A gearmotor hangs under the plastic floor of a grease bowl, held by three M6 screws from above. Each screw passes through one of these parts, which must keep the joint tight and the grease out of the motor room.

- Floor: glass-filled nylon, 4 mm thick, with an 8.94 mm hole for each screw.
- Round each hole, in the floor's top, is a recess 13 mm wide and 1.15 mm deep with a 9 x 1.5 O-ring.
- Below: the motor's steel boss, 13 mm wide, flush with the floor's underside.
- Above: a copper washer, 10 mm wide and 1 mm thick, under a screw head 4 mm high.
- A rotating part sweeps over the screws 8 mm above the floor.
- The motor's 12 N m acts on three screws at 25.4 mm radius.
- Needed: 6,000 a year.

Nylon creeps under a screw's preload, so the load has to pass through metal. The 12 N m puts 12,000 / (3 x 25.4) = 157 N sideways on each screw, and only lasting preload holds that by friction. I turn a flanged bush from free-cutting steel bar and zinc plate it.

The body is 4 mm long, like the floor, so it stands on the motor's boss while the flange rests on the floor. At 9 mm it is 0.06 mm larger than its hole and stays in place when the motor is off. The bore is 6.4 mm for the M6 screw.

The flange is 16 mm wide and covers the 13 mm recess with 1.5 mm to spare all round. It presses the O-ring from 1.5 to 1.15 mm, or 23%. Its upper face is turned smooth for the copper washer. Flange, washer and head add up to 2 + 1 + 4 = 7 mm, which leaves 1 mm under the rotating part.

CAD program (OpenSCAD, mm):

```openscad
// Motor bush.

$fn = 96;

WALL = 4;
BUSH_D = 9;
BUSH_BORE = 6.4;
BUSH_FLANGE = [16, 2];  // diameter, thickness

rotate_extrude()
    polygon([
        [BUSH_BORE / 2, -WALL],
        [BUSH_D / 2, -WALL],
        [BUSH_D / 2, 0],
        [BUSH_FLANGE[0] / 2, 0],
        [BUSH_FLANGE[0] / 2, BUSH_FLANGE[1]],
        [BUSH_BORE / 2, BUSH_FLANGE[1]]
    ]);
```
